An oven door swings through 105° on a fixed 10 mm rod, and each end of the door needs a bearing. The bearing is pressed from outside into a 13.0 mm hole in the door's 2 mm steel end plate. A loose spacer tube on the rod, 14 mm in outside and 11 mm in inside diameter, keeps the door centred; its end is 1.5 mm from the plate's outer face and rubs on the bearing. With a tray resting on the open door, one bearing may take 400 N. It sits beside the mouth of a 300 °C chamber, where grease would burn off. The quantity is 1,200 a year.

Without grease, steel on steel would gall, so the bearing is phosphor bronze, which runs dry on a steel rod at these slow swings.

The plate is only 2 mm thick, and 400 N on that width would press 20 N/mm² on the rod. The bush reaches 6 mm inward from the plate's outer face and adds a 1.5 mm flange, 7.5 mm in all, which brings it down to 5.3 N/mm².

The 16 mm flange stops the bush at the right depth and gives the 14 mm spacer a full face to rub on. The body is knurled to 13.08 mm, so it grips the 13.0 mm hole, and a 1 mm lead starts it straight. The bore is reamed to 10.2 mm, which leaves 0.2 mm for heat, dirt and slight misalignment between the door's two ends.

It is turned from bar, knurled, drilled and reamed in one chucking.

The model, in OpenSCAD:

```openscad
// Bush.

$fn = 96;

bush_d = 13;
bush_grip = 0.08;  // the grip is that of a knurl
bush_bore = 10.2;
bush_l = 6;
bush_flange = 16;
bush_flange_t = 1.5;

r = (bush_d + bush_grip) / 2;
bore = bush_bore / 2;

// A solid of revolution about z from its [radius, z] outline.
module turned(outline) {
    rotate_extrude() polygon(outline);
}

turned([
    [bore, -bush_l],
    [r - 0.4, -bush_l],
    [r, 1 - bush_l],
    [r, 0],
    [bush_flange / 2, 0],
    [bush_flange / 2, bush_flange_t],
    [bore, bush_flange_t],
]);
```
